- Holds the roll axis of a hand controller's wrist on a moving platform, so its mass is felt by the hand.
- Datum: the roll axis, and the rear face of the 104 mm roll disc that turns on it.
- Platform face: its centre is 38.9 mm behind the datum and 116.5 mm to the side, and it is turned 34° from the disc's face. It has four M3 screws on a 17 mm square, two 3 mm dowels and an 8 mm cable hole.
- Roll bearings: two, flanged, 15 × 24 × 5.
- Roll motor: 26 mm across, 10 mm pilot, two M2 screws 19 mm apart. Its axis is 55.8 mm from the roll axis, toward the platform, and its face 10 mm behind the datum.
- Travel: ±115°, ended by a 3 mm pin in the disc at 16.3 mm radius.
- A printed cover goes over the rear, and another over the motor's capstan.
- Worst load: 100 N in any direction, up to 142 mm ahead of the datum.
- One per controller, 60 a year.

Rope tension and a smooth feel depend on the motor standing parallel to the roll axis. I mill the bracket in one piece from 6061, with the bearing seat and motor pilot bored in one set-up.

A flat web, 6 mm thick, runs close behind the disc, past the platform's centre, and folds back there into a 6 mm foot at 34° to it, with a 10 mm radius inside the fold. The web is 30 mm high at its neck and 36 mm round the motor.

The weakest section is at the motor's seat, where a 2 mm recess leaves 4 mm of metal. There 100 N acts about 160 mm away and gives 16 N m. The remaining section modulus is about 75 mm³, so the stress is some 215 MPa against a yield of 276 MPa. I accept that for the low mass.

The bearings sit at the ends of an 18 mm bore, 13 mm between centres. A groove 3 mm deep in the hub's face takes the disc's pin and two buffers. A small rib holds the rear cover's screws.

CAD program (CadQuery, mm):

```python
"""Wrist bracket. The origin is where the wrist's roll and pitch axes cross, 82 mm ahead of the disc's rear face; x runs forward along the roll axis, y toward the platform."""

import math
import cadquery as cq

PIVOT_X, PIVOT_R = 150, 89
ARM_LENGTH, ARM_ANGLE = 85, 30  # forward of radial
BAR_LENGTH = 178
PLATFORM_R = 45
WRIST_X, WRIST_Y, WRIST_ANGLE = 506.5, -29, 34  # in the frame of the controller's base: where roll and pitch axes cross; the roll axis in plan
ROLL_RANGE = (-115, 115)
ELBOW_X = PIVOT_X + ARM_LENGTH * math.sin(math.radians(ARM_ANGLE))
ELBOW_R = PIVOT_R + ARM_LENGTH * math.cos(math.radians(ARM_ANGLE))
BAR_ANGLE = math.degrees(math.asin((ELBOW_R - PLATFORM_R) / BAR_LENGTH))
PLATFORM_X = ELBOW_X + BAR_LENGTH * math.cos(math.radians(BAR_ANGLE))
CLEARANCE = {2: 2.4, 2.5: 2.9, 3: 3.4, 4: 4.5, 5: 5.5, 6: 6.6, 8: 9}  # ISO 273 medium
LEAD_IN = 0.3
TIGHT = -0.02
SEAT = -0.015
F6802 = (15, 24, 5, 26, 1.1, 17.9)
WRIST_MOTOR = (26, 57, 16, 9, 10, 3, 14, 2, 19, 2)  # diameter, length, encoder, its length, pilot, shaft, its length, screw, screw circle, screws
WALL = 2
ROPE_PLAY = 0.1
LUG_STEP = 8
PLATFORM_T = 7
WRIST_SCREWS, WRIST_DOWELS = [(y, z) for y in (-8.5, 8.5) for z in (-8.5, 8.5)], [(0, 13), (-13, 0)]
HARNESS_BORE = 8
WRIST_DRUM = 52
WRIST_ROPE = 0.45
WRIST_CAPSTAN = 6.5
WRIST_CENTRES = WRIST_DRUM + WRIST_ROPE + ROPE_PLAY + WRIST_CAPSTAN / 2
DISC_A = -82
HUB_D = 39
HUB_GAP = 1
HUB_W = 18
HUB_BOSS = 29
GROOVE_R = 16.3
GROOVE_W = 3.6
GROOVE_DEPTH = 3
STOP_PIN = 3
BRACKET_REAR, BRACKET_FRONT, BRACKET_H, BRACKET_NECK, BRACKET_CORNER, BRACKET_FOOT, BRACKET_BEND = -94, -88, 36, 30, 127, 6, 10
ROLL_SEAT = -92
MOTOR_WALL = 4
HOOD_SCREWS = [(72, -6), (72, 6)]
ROLL_LUG = (19, 41)
ROLL_LUG_SCREWS = (23, 37)


def polar(radius, angle):
    return radius * math.cos(math.radians(angle)), radius * math.sin(math.radians(angle))


def turned(point, angle):
    """A point turned about the origin."""
    c, s = polar(1, angle)
    return point[0] * c - point[1] * s, point[0] * s + point[1] * c


def end(x):
    """Workplane with coordinates (y, z), facing +x."""
    return cq.Workplane("YZ", origin=(x, 0, 0))


def rear(x):
    """Workplane with coordinates (y, -z), facing -x."""
    return cq.Workplane(cq.Plane((x, 0, 0), (0, 1, 0), (-1, 0, 0)))


def stop_angles(travel, pin, radius, d=STOP_PIN, width=GROOVE_W):
    """Where the two buffers stand for a pin at that angle: half a degree past each end of the travel."""
    room = 0.5 + 2 * math.degrees(math.asin((d + width) / 4 / radius))
    return pin + travel[0] - room, pin + travel[1] + room


PLATFORM_FRONT = PLATFORM_X + LUG_STEP + PLATFORM_T
FOOT = cq.Plane(
    (*turned((PLATFORM_FRONT - WRIST_X, -WRIST_Y), -WRIST_ANGLE), 0),
    (*polar(1, 90 - WRIST_ANGLE), 0),
    (*polar(1, -WRIST_ANGLE), 0),
)  # the platform's front face
ROLL_PIN = 180
ROLL_STOPS = stop_angles(ROLL_RANGE, ROLL_PIN, GROOVE_R)
ROLL_MOTOR_SCREWS = [(WRIST_CENTRES, way * WRIST_MOTOR[8] / 2) for way in (-1, 1)]
LUG_H, LUG_OUT = 5.5, 5  # the rib under the rear cover that takes its screws

half, low = BRACKET_H / 2, WALL + 0.1 - BRACKET_NECK / 2


def foot(y, x):
    return FOOT.toWorldCoords((y, 0, x)).toTuple()[:2]


# Arm and foot, with a round bend in the crotch between them
toe = foot(-half, BRACKET_FOOT)
crotch_y = toe[1] + (BRACKET_REAR - toe[0]) / math.tan(math.radians(WRIST_ANGLE))
bend = BRACKET_BEND / math.tan(math.radians(WRIST_ANGLE / 2))  # from the crotch's corner to the ends of its arc
bend_x, bend_y = polar(bend, 90 - WRIST_ANGLE)
arm = (
    cq.Workplane("XY")
    .moveTo(BRACKET_FRONT, 2 * WRIST_CENTRES - 30)
    .lineTo(BRACKET_FRONT, BRACKET_CORNER)
    .lineTo(*foot(half + 1, 0))
    .lineTo(*foot(-half, 0))
    .lineTo(*toe)
    .lineTo(BRACKET_REAR - bend_x, crotch_y - bend_y)
    .tangentArcPoint((BRACKET_REAR, crotch_y - bend), relative=False)
    .lineTo(BRACKET_REAR, 2 * WRIST_CENTRES - 30)
    .close()
    .extrude(half, both=True)
    .edges(cq.selectors.NearestToPointSelector((BRACKET_FRONT, BRACKET_CORNER, 0)))
    .fillet(5)
)

# The foot's free end is round
foot_end = (
    cq.Workplane(FOOT)
    .center(-half, 0)
    .rect(2 * half, 2 * BRACKET_H)
    .extrude(BRACKET_FOOT)
    .cut(cq.Workplane(FOOT).circle(half).extrude(BRACKET_FOOT))
)
arm = arm.cut(foot_end)

# Web from the hub to the arm
web = (
    end(BRACKET_REAR)
    .polyline([
        (0, -BRACKET_NECK / 2), (40, -BRACKET_NECK / 2), (52, -half), (90, -half),
        (90, half), (52, half), (40, BRACKET_NECK / 2), (0, BRACKET_NECK / 2),
    ])
    .close()
    .extrude(BRACKET_FRONT - BRACKET_REAR)
    .edges("|X")
    .edges(cq.selectors.BoxSelector((BRACKET_REAR, 30, -BRACKET_H), (BRACKET_FRONT, 60, BRACKET_H)))
    .fillet(20)
    .union(end(BRACKET_REAR).circle(HUB_D / 2).extrude(BRACKET_FRONT - BRACKET_REAR))
    .edges("|X")
    .edges(cq.selectors.BoxSelector((BRACKET_REAR, 5, -BRACKET_H), (BRACKET_FRONT, HUB_D / 2 - 1, BRACKET_H)))
    .fillet(4)
)

# Hub and the lug for the rear cover
hub_front = DISC_A - HUB_GAP
hub_rear = hub_front - HUB_W
hub = end(BRACKET_FRONT).circle(HUB_D / 2).extrude(hub_front - BRACKET_FRONT)
boss = rear(hub_front).circle(HUB_BOSS / 2).extrude(HUB_W)
lug = (
    rear(BRACKET_REAR)
    .center(sum(ROLL_LUG) / 2, -(low + LUG_H / 2))
    .rect(ROLL_LUG[1] - ROLL_LUG[0], LUG_H)
    .extrude(LUG_OUT)
    .edges("|X")
    .fillet(1)
)
bracket = arm.union(web).union(hub).union(boss).union(lug)

# One bore for a pair of flanged bearings, with a recess for the flange and a lead-in at each end
_, outside, _, flange, rim, _ = F6802
bore_r, mouth_r, flange_r = (outside + SEAT) / 2, outside / 2 + LEAD_IN, flange / 2 + 0.1
lead = mouth_r - bore_r
bearing_seats = (
    cq.Workplane("XY")
    .polyline([
        (hub_rear, 0),
        (hub_rear, flange_r),
        (hub_rear + rim, flange_r),
        (hub_rear + rim, mouth_r),
        (hub_rear + rim + lead, bore_r),
        (hub_front - rim - lead, bore_r),
        (hub_front - rim, mouth_r),
        (hub_front - rim, flange_r),
        (hub_front, flange_r),
        (hub_front, 0),
    ])
    .close()
    .revolve(360, (0, 0, 0), (1, 0, 0))
)

# Groove for the roll stop's pin
inner, outer = GROOVE_R - GROOVE_W / 2, GROOVE_R + GROOVE_W / 2
stop_groove = (
    rear(hub_front)
    .moveTo(*polar(outer, ROLL_STOPS[0]))
    .threePointArc(polar(outer, ROLL_PIN), polar(outer, ROLL_STOPS[1]))
    .tangentArcPoint(polar(inner, ROLL_STOPS[1]), relative=False)
    .threePointArc(polar(inner, ROLL_PIN), polar(inner, ROLL_STOPS[0]))
    .tangentArcPoint(polar(outer, ROLL_STOPS[0]), relative=False)
    .close()
    .extrude(GROOVE_DEPTH)
)
bracket = bracket.cut(bearing_seats).cut(stop_groove)

# Roll motor's seat and pilot, its screws and the hood's
bracket = (
    bracket
    .copyWorkplane(rear(BRACKET_REAR))
    .pushPoints([(WRIST_CENTRES, 0)])
    .hole(WRIST_MOTOR[0] + 0.6, ROLL_SEAT - BRACKET_REAR)
    .copyWorkplane(rear(ROLL_SEAT))
    .pushPoints([(WRIST_CENTRES, 0)])
    .cskHole(WRIST_MOTOR[4], WRIST_MOTOR[4] + 2 * LEAD_IN, 90, MOTOR_WALL)
    .copyWorkplane(end(BRACKET_FRONT))
    .pushPoints(ROLL_MOTOR_SCREWS + HOOD_SCREWS)
    .hole(CLEARANCE[2], BRACKET_FRONT - BRACKET_REAR)
)

# Rear cover's screws
lug_screws = (
    cq.Workplane("XY", origin=(0, 0, low))
    .pushPoints([(BRACKET_REAR - LUG_OUT / 2, b) for b in ROLL_LUG_SCREWS])
    .circle(1)
    .extrude(LUG_H)
)
bracket = bracket.cut(lug_screws)

# Screws, dowels and harness bore in the foot, drilled from the platform's side, where z is reversed
platform_side = cq.Workplane(cq.Plane(FOOT.origin, FOOT.xDir, FOOT.zDir * -1))
bracket = (
    bracket
    .copyWorkplane(platform_side)
    .pushPoints([(y, -z) for y, z in WRIST_SCREWS])
    .hole(3, BRACKET_FOOT + 1.5)
    .pushPoints([(y, -z) for y, z in WRIST_DOWELS])
    .cskHole(3 + TIGHT, 3 + TIGHT + 2 * LEAD_IN, 90, BRACKET_FOOT + 1)
    .pushPoints([(0, 0)])
    .hole(HARNESS_BORE, BRACKET_FOOT + 1)
)

result = bracket
```
